Please design the band that closes a rehabilitation glove round the wrist. One end is sewn to the glove's back; the band then passes round the little-finger edge and closes on the palm side, which is faced with loop cloth.

Take the centre of the wrist edge's curve as datum. The band follows that curve at 24 mm inside radius for 120 degrees, then runs straight under the wrist. A separate hook patch, 22 mm long, 32 mm wide and 1 mm thick, sits on its inner face, from 2 to 24 mm along the straight run. The cuff offers about 40 mm of width.

It takes only the pull of a hand closing it; the finger drives don't load it. Wrists are 150 to 190 mm round, and the wearer closes it with the other hand. Expect sweat and daily use. Draw it as worn. We need 30,000 a year.

The band must lie flat on skin, bend round a tight edge and be opened by one hand, so I use a 2 mm textile laminate. Its outline is flat, and a steel-rule die cuts it in one stroke.

It is 34 mm wide, which leaves 1 mm of cloth on each side of the 32 mm patch, so that no hook overhangs the edge. The straight run to the end of the patch is 24 mm. Beyond it the band continues for 20 mm without hook, as a tab that fingers can get hold of. The tab's corners are rounded to 8 mm so that they don't catch on a sleeve.

There are no holes and no buckle: the hook lands anywhere on the loop face, and that is what adjusts it between wrists. Laid flat, the piece is about 96 mm long: 52 mm round the curve and 44 mm straight.

The part in FreeCAD (millimetres):

```python
"""Wrist band."""

import FreeCAD as App
import Part
from FreeCAD import Vector

STRAP_CLOTH = 2
WRIST_BAND = (34, 24, 24, 120, 22, (-3.8, -21, -30.3), (0, 0, 0))
PULL_TAB = 20
TAB_R = 8
sizes = WRIST_BAND

width, run, radius, wrap = sizes[:4]
length = run + PULL_TAB
plan = Part.makeBox(length, width, STRAP_CLOTH, Vector(0, -width / 2, -radius - STRAP_CLOTH))
corners = [e for e in plan.Edges
           if abs(e.CenterOfMass.x - length) < 0.001 and e.BoundBox.YLength < 0.001]
strap = plan.makeFillet(TAB_R, corners)

end = min(strap.Faces, key=lambda f: f.CenterOfMass.x)
band = end.revolve(Vector(0, 0, 0), Vector(0, 1, 0), wrap)

result = strap.fuse(band).removeSplitter()
Part.show(result)
```
